In a 400 V, 32 A plug, five brass terminals, 11.1 mm thick, stand on a 30.3 mm circle. Something must hold them from behind when the socket pushes on their pins, and keep them insulated from each other should a strand stray. Depths count from the plug's mouth. The terminals run from 48 to 70 mm. Up to 56 mm each stands in a plastic cup about 15 mm across outside, which rises from a floor at 48 mm. In the centre a post, 7.5 mm at its root and 7 mm at its end, reaches to 70 mm and takes one 2.9 mm screw. Stranded 6 mm² cores come in from behind, and terminal screws at 63 mm depth must stay reachable from outside. The surrounding room is 54 mm wide; 20,000 plugs are built a year.

One central screw has to hold all five terminals, so the part is a stiff disc, 51 mm across and 3.5 mm thick. Each terminal's end sits in a recess 1.5 mm deep, on 2 mm of floor. An 8 mm hole through that floor lets the core in and still leaves a ledge to push against.

Five radial walls rise from the disc between the terminals. They are 1.6 mm thick at the top, 20 mm high, and end 0.5 mm short of the floor. They slip through the 2.7 mm gaps between the cups, so no straight path is left between neighbours. Toward the outside the part is open, and a screwdriver reaches every terminal screw.

A tube in the middle joins the walls and slides over the post with about 0.4 mm of play a side. Glass-filled, flame-retardant polyamide suits warm terminals. All faces draw along one axis, so a two-plate mould is enough.

The model, in CadQuery:

```python
"""Pin carrier."""

from math import radians, tan
import cadquery as cq

CLEAR = 3.2
PIN_CIRCLE = 30.3
POLES = ("PE", "L1", "L2", "L3", "N")
PLUG_JOINT = -48
TERMINAL_D = 11.112
TERMINAL_END = -70
CARRIER_R = 25
CARRIER_T = 2


def post(d, start, end, draft=0.6):
    """A round boss or core pin that is d across at its end and grows toward its start."""
    start_r = d / 2 + abs(end - start) * tan(radians(draft))
    return (
        cq.Workplane("XZ")
        .polyline([(0, start), (start_r, start), (d / 2, end), (0, end)])
        .close()
        .revolve(360, (0, 0, 0), (0, 1, 0))
    )


top, seat = PLUG_JOINT - 0.5, TERMINAL_END + 1.5

carrier = post(2 * CARRIER_R + 1, TERMINAL_END - CARRIER_T, seat, 0).union(post(11.6, seat, top))

y0, y1 = 5, CARRIER_R - 0.5
growth = 2 * (top - seat) * tan(radians(0.6))
rib = (
    cq.Workplane("XY", origin=(0, (y0 + y1) / 2, seat))
    .rect(1.6 + growth, y1 - y0 + growth)
    .workplane(offset=top - seat)
    .rect(1.6, y1 - y0)
    .loft()
)
for i in range(len(POLES)):
    carrier = carrier.union(rib.rotate((0, 0, 0), (0, 0, 1), 90 + i * 360 / len(POLES)))

carrier = carrier.cut(post(7.8, top, TERMINAL_END))
carrier = carrier.cut(post(CLEAR, TERMINAL_END - CARRIER_T, TERMINAL_END, 0))

poles = cq.Workplane("XY").polarArray(PIN_CIRCLE / 2, 0, 360, len(POLES))
for tool in (
    post(TERMINAL_D + 0.15, seat, TERMINAL_END),
    post(8, TERMINAL_END - CARRIER_T, TERMINAL_END, 0),
):
    carrier = carrier.cut(poles.eachpoint(lambda loc: tool.val().moved(loc)))

result = carrier
```
